Three sewing threads are led past a fixed point on the front of a machine's arm. The seat there is flat and 16 mm across, with an M5 tapped hole at its centre. A 2 mm pin stands 5.3 mm above the hole and projects 1.4 mm. Taking the M5 hole as datum, the two needle threads must pass 83 and 77 mm above it and 7 mm to the left, and the cover thread 13 mm below it. The needle threads jerk at every stitch, up to 3,500 a minute, and together pull with up to 5 N in any direction. The part must not turn on its screw. Build rate: 300 a year.

All three thread points lie in one plane, so a flat plate will do: 2.5 mm alloy steel 42CrMo4, laser-cut and blackened. The threads run through 2.5 mm eyes. Left as the laser cuts them, with square edges, the eyes would fray the threads. So both rims of each eye are rounded to 0.5 mm, and the eyes are polished before blackening.

Below, the plate is broad, 17 mm, to sit on its seat round a 5.5 mm screw hole. Above, it narrows to a strip 6 mm wide. From the upper eye to the strip's root is 65 mm. A 5 N pull square to the plate gives 325 N·mm over 6.25 mm³, or 52 MPa, which leaves plenty for fatigue.

Sideways, 5 N at 83 mm would slowly turn the plate on its single screw. A blind hole in the back, 2.1 mm across and 1.6 mm deep, takes the pin. The pin then holds 5 × 83 / 5.3 = 78 N, or 25 MPa in shear. The hole stops 0.9 mm short of the front, so the pin stays hidden.

The part in CadQuery (millimetres):

```python
"""Take-up post."""

import cadquery as cq

PLAY = 0.1
CLEAR = {2: 2.4, 3: 3.4, 4: 4.5, 5: 5.5, 6: 6.6, 8: 9}
POST_PIN, POST_PIN_SEAT = (0, 5.3), 1.6  # a pin in the take-up post's back keeps it from turning

post = (
    cq.Workplane("XY")
    .polyline([(-10, -18), (7, -18), (7, 14), (-4, 18), (-4, 87), (-10, 87)])
    .close()
    .pushPoints([(0, 0)])
    .circle(CLEAR[5] / 2)
    .pushPoints([(-7, 83), (-7, 77), (0, -13)])
    .circle(1.25)
    .extrude(2.5)
    .edges("%CIRCLE").edges(cq.selectors.RadiusNthSelector(0)).fillet(0.5)  # both rims of the thread eyes, which are polished before blackening
)
for u, v, radius in ((-10, -18, 2), (7, -18, 4), (7, 14, 4), (-4, 87, 1), (-10, 87, 1)):
    post = post.edges("|Z").edges(cq.selectors.NearestToPointSelector((u, v, 1.25))).fillet(radius)

pin_seat = cq.Workplane("XY").pushPoints([POST_PIN]).circle((2 + PLAY) / 2).extrude(POST_PIN_SEAT)

result = post.cut(pin_seat)
```
